Please close the rear of a quadcopter's tilting camera box and clamp the camera's circuit board with the same piece. Origin: box centre, y to the rear, z up.

The box's rear face is at y 5.1 and its opening is 15.4 wide by 12.8 high. The 1.1 mm top wall is cut away over the full 15.4 mm from the rear to y 1; your piece fills that gap too. The board, 15 x 12.4 mm, rests on two bosses and has its rear face at y 2.6. Screws of 1.4 x 5 mm, heads 3 x 0.7, go through it at (6, 4.7) and (-6, -4.7) in x, z, with their heads' undersides at y 4. Parts on the board reach y 3.9 near the middle, and wires leave below.

A finger on the lens pushes the board rearward with 20 N. Nothing may stand out behind the box. We need 100,000 yearly.

The push on the lens ends up here: 20 N through the board into this piece, then 10 N into each screw. Two pads, about 4.4 mm square and 1.4 mm thick, sit right under the screw heads, so the load goes straight from board to head and hardly bends the plate.

The plate is 1.1 mm thick, flush with the box, and leaves 0.1 mm over the tallest part on the board. Square 3.4 mm notches at two corners sink the 0.7 mm heads below the rear face. The same two screws hold the board and close the box.

Along the top, a tongue runs forward to y 1.1 and fills the cut in the wall with 0.1 mm to spare. PC suits a thin, stiff cover. Plate, pads and tongue all draw along y, so the injection mould needs no slides. The upper pad runs up to z 6.4, 0.1 mm into the tongue. If it ended at z 6.3, just where the tongue begins, the tongue's draft would leave a slit between them, 1.4 mm deep and at most 0.02 mm wide, which can't be moulded.

CAD program (CadQuery, mm):

```python
"""Camera back."""

from math import radians, tan
import cadquery as cq

CAM_W, CAM_D, CAM_H = 17.6, 10.2, 15
DRAFT = 0.7
SLOPE = tan(radians(DRAFT))
BOARD_HEAD_D = 3
WALL = 1.1
STRIP_Y = 1
SENSOR_Y = 1.8
CAM_SCREWS = [(side * 6, side * 4.7) for side in (1, -1)]
BACK_GAP = 0.1
PCB_T, PCB_HOLE = 0.8, 1.7


def make_camera_back():
    rear, inner, board = CAM_D / 2, CAM_D / 2 - WALL, SENSOR_Y + PCB_T
    half_w, half_h, notch = CAM_W / 2 - WALL - BACK_GAP - 0.05, CAM_H / 2 - WALL - BACK_GAP, BOARD_HEAD_D + 0.4

    # Plate, notched at two corners for the screws' heads
    plate = cq.Workplane("XZ", origin=(0, rear, 0))
    notches = plate.pushPoints(CAM_SCREWS).rect(notch, notch).extrude(WALL)
    back = (
        plate.moveTo(0, (CAM_H / 2 - half_h) / 2)
        .rect(2 * half_w, CAM_H / 2 + half_h)
        .extrude(WALL)
        .cut(notches)
    )

    # The tongue closes the notch in the housing's top
    width, height = 2 * half_w, WALL + BACK_GAP
    depth = inner - STRIP_Y - BACK_GAP
    less = depth * SLOPE
    tongue = (
        cq.Workplane("XZ", origin=(0, inner, (CAM_H - height) / 2))
        .rect(width, height)
        .workplane(offset=depth)
        .rect(width - 2 * less, height - 2 * less)
        .loft(ruled=True)
    )
    back = back.union(tongue)

    # Two pads clamp the sensor board on the housing's bosses. The upper one runs into the tongue, so that no slit is left
    for side, (x, z) in zip((1, -1), CAM_SCREWS):
        reach = notch / 2 + WALL
        overlap = 0.1 if side > 0 else 0
        pad = (
            cq.Workplane("XZ", origin=(0, inner, 0))
            .moveTo(x - side * reach, z - side * reach)
            .rect(side * (half_w - abs(x) + reach), side * (half_h - abs(z) + reach + overlap), centered=False)
            .moveTo(x, z)
            .circle(PCB_HOLE / 2)
            .extrude(inner - board)
        )
        back = back.union(pad)
    return back


result = make_camera_back()
```
